This is the roof of a small classroom robot, and children lean on it.

- It spans two upright walls, 3 thick, with inner faces 60 apart. Each wall has a slot 11 long and 3.3 high; the slots face each other, and their centres are the datum.
- It is trapped between the walls as they close, and must come out again for replacement.
- Load: 50 N down at the middle of the line between the slots.
- A cell pack leaves the body just ahead of the roof, so nothing may reach more than 15 ahead of the datum.
- The robot can stand on its tail, so nothing may reach more than 24 behind the datum.
- Dry indoor use. 3,000 a year, at low tooling cost.

A flat plate with a tab at each side does the whole job, so it is cut in one contour from 3 mm acrylic, with no tool to pay for. The tabs are 10.7 long, 0.3 less than their slots, and end flush with the walls' outer faces. Between the walls the plate is 59.7 wide. No screw is needed, because the walls hold it once they are closed.

It runs from 14.5 ahead of the tabs' centre line to 20.3 behind, inside both limits. A notch 18 wide and 11.3 deep is cut into the front edge, which leaves 23.5 of material at midspan. That is the weakest section: 50 × 63 / 4 = 788 N mm over 23.5 × 3² / 6 = 35 mm³ gives 22 MPa, about a third of acrylic's strength. The notch's corners are rounded to 1.2, since acrylic cracks from sharp ones.

The model, in CadQuery:

```python
"""Top plate. The origin is midway between the tabs, on the underside: 1.5 below the slots' centres. The front is toward -y."""

import cadquery as cq

SHEET = 3                       # thickness of the plate and of the walls
GAP = 60                        # between the side plates
PLAY = 0.3                      # of a cut tab in its slot
INNER = (GAP - PLAY) / 2        # half width of what lies between the side plates
TOP_SLOT = 11
TOP_FRONT, TOP_REAR, TOP_NOTCH_W, TOP_NOTCH_END = -14.5, 20.3, 18, -3.2    # along the plate, from its tabs


def both(x, y):
    return [(x, y), (-x, y)]


notch = (
    cq.Workplane("XY")
    .moveTo(0, TOP_FRONT)
    .rect(TOP_NOTCH_W, TOP_NOTCH_END - TOP_FRONT, centered=(True, False))
    .extrude(SHEET)
)

tabs = (
    cq.Workplane("XY")
    .pushPoints(both(GAP / 2, 0))
    .rect(2 * SHEET, TOP_SLOT - PLAY)
    .extrude(SHEET)
)

plate = (
    cq.Workplane("XY")
    .moveTo(0, TOP_FRONT)
    .rect(2 * INNER, TOP_REAR - TOP_FRONT, centered=(True, False))
    .extrude(SHEET)
    .cut(notch)
    .edges("|Z")
    .filter(lambda e: abs(e.Center().x) < TOP_NOTCH_W)
    .fillet(1.2)
    .union(tabs)
)

result = plate
```
